- Links a small servo motor behind a robot's elbow to a gear pinion at the wrist.
- Datum: the motor-side end of the coupling hub's bore, z toward the wrist.
- Coupling hub: 10 mm bore, 10 mm long, with a 3 mm cross hole at z = 5.
- Pinion tail: 8 mm diameter, starting at z = 411, with a 3 mm cross hole at z = 421. It comes out of a plate at z = 433.
- Torque up to 1 N m, reversing. Speed up to 5,900 rpm.
- No support is possible in between.
- Three in each robot, 1,200 a year.
- Dry, clean air around it.

Speed, not torque, sizes this part. Over 431 mm, held at its ends, a solid 8 mm bar would start to whirl at about 5,200 rpm, below the 5,900 rpm it must run at. A 12 mm tube with a 7 mm bore gets to about 9,100 rpm. Torsion is then only some 3 MPa.

So I start from drawn C45 tube and machine only the ends. The motor end is reduced to 10 mm over 10 mm for the hub. The wrist end is reamed to 8 mm, 22 mm deep, and takes 20 mm of the pinion's tail. The shaft stops 2 mm short of the plate.

Each end has a 3 mm cross hole for a spring pin, which has no play when the motor reverses. Blackening is enough against rust in clean air.

CAD program (build123d, mm):

```python
"""Drive shaft, along z toward the wrist. The brief's datum, its z = 0, lies at z = -591 here."""

import math
from collections import namedtuple
from build123d import *

def face(way, x=0, y=0, z=0):
    """A frame at x, y, z whose own z points that way; on upright faces its y points up."""
    across, out = {"+Z": ((1, 0, 0), (0, 0, 1)), "-Z": ((1, 0, 0), (0, 0, -1)),
                   "+Y": ((-1, 0, 0), (0, 1, 0)), "-Y": ((1, 0, 0), (0, -1, 0)),
                   "+X": ((0, 1, 0), (1, 0, 0)), "-X": ((0, -1, 0), (-1, 0, 0))}[way]
    return Plane((x, y, z), across, out).location


Round = namedtuple("Round", "start outside inside", defaults=[()])
PRESS = 0.02
LEAD_IN = 0.5
WRIST_X = 658
B698 = (8, 19, 6)
JOINT_X = -158
SHAFT_D = B698[0]
PIN_D = 3
COUPLING_X = 62
COUPLING_HUB = 10
COUPLING_GAP = 10
COUPLING_BORE = 10
DRIVE_START, DRIVE_D, PINION_TAIL, TAIL_PIN = COUPLING_X + COUPLING_GAP / 2 - WRIST_X, 12, -180, -170
DRIVE_SHAFT = Round(DRIVE_START, [(COUPLING_BORE - PRESS, DRIVE_START + COUPLING_HUB), (DRIVE_D, JOINT_X - 2)],
                    [(7, PINION_TAIL - 2), (SHAFT_D, JOINT_X - 2)])
DRIVE_PINS = (DRIVE_START + COUPLING_HUB / 2, TAIL_PIN)
CUT = Mode.SUBTRACT


def corners(points):
    """Each corner of an outline with its radius and the directions in and out."""
    spots = [Vector(p[0], p[1]) for p in points]
    for k, p in enumerate(points):
        here = spots[k]
        yield here, (p[2] if len(p) > 2 else 0), (here - spots[k - 1]).normalized(), (spots[(k + 1) % len(spots)] - here).normalized()


def outline(points):
    """The sketch of an outline, with its corners rounded."""
    arcs = []
    for here, r, come, go in corners(points):
        half = math.acos(max(-1, min(1, come.dot(go)))) / 2
        middle = here + (go - come).normalized() * (r / math.cos(half) - r) if r else None
        arcs.append((here - come * r * math.tan(half), middle, here + go * r * math.tan(half)))
    edges = []
    for (start, middle, end), (following, _, _) in zip(arcs, arcs[1:] + arcs[:1]):
        if middle is not None:
            edges.append(Edge.make_three_point_arc(start, middle, end))
        if (following - end).length > 1e-6:
            edges.append(Edge.make_line(end, following))
    return Face(Wire(edges))


def spun(at, profile, mode=Mode.ADD):
    """A profile (r, z, radius) revolved about the frame's z; its seam lies toward -y."""
    revolve(at * Rot(0, 0, -90) * Rot(90, 0, 0) * outline(profile), Axis(at.position, Plane(at).z_dir), mode=mode)


def rods(at, points, d, z0, z1, mode=Mode.ADD):
    add([at * Pos(x, y, z0) * Solid.make_cylinder(d / 2, z1 - z0) for x, y in points], mode=mode)


def rod(at, d, z0, z1, mode=Mode.ADD):
    rods(at, [(0, 0)], d, z0, z1, mode)


def contour(start, steps, inside=False):
    """The (r, z) points along the steps of a round piece, with a lead-in on every edge that stands out."""
    way = -1 if inside else 1
    points, z0 = [], start
    for k, (d, z1) in enumerate(steps):
        before, after = (way * (d - steps[n][0]) / 2 if 0 <= n < len(steps) else 9 for n in (k - 1, k + 1))
        first, last = (min(LEAD_IN, (z1 - z0) / 2) if d and rise > LEAD_IN else 0 for rise in (before, after))
        points += [(d / 2 - way * first, z0)] * bool(first) + [(d / 2, z0 + first), (d / 2, z1 - last)] + [(d / 2 - way * last, z1)] * bool(last)
        z0 = z1
    return points


def turned(piece, at=Pos()):
    bore = contour(piece.start, piece.inside or [(0, piece.outside[-1][1])], inside=True)
    spun(at, contour(piece.start, piece.outside) + bore[::-1])


def cross_hole(z):
    rod(face("+X", z=z), PIN_D, -12, 12, CUT)


with BuildPart() as part:
    turned(DRIVE_SHAFT)
    for z in DRIVE_PINS:
        cross_hole(z)

result = part.part
```
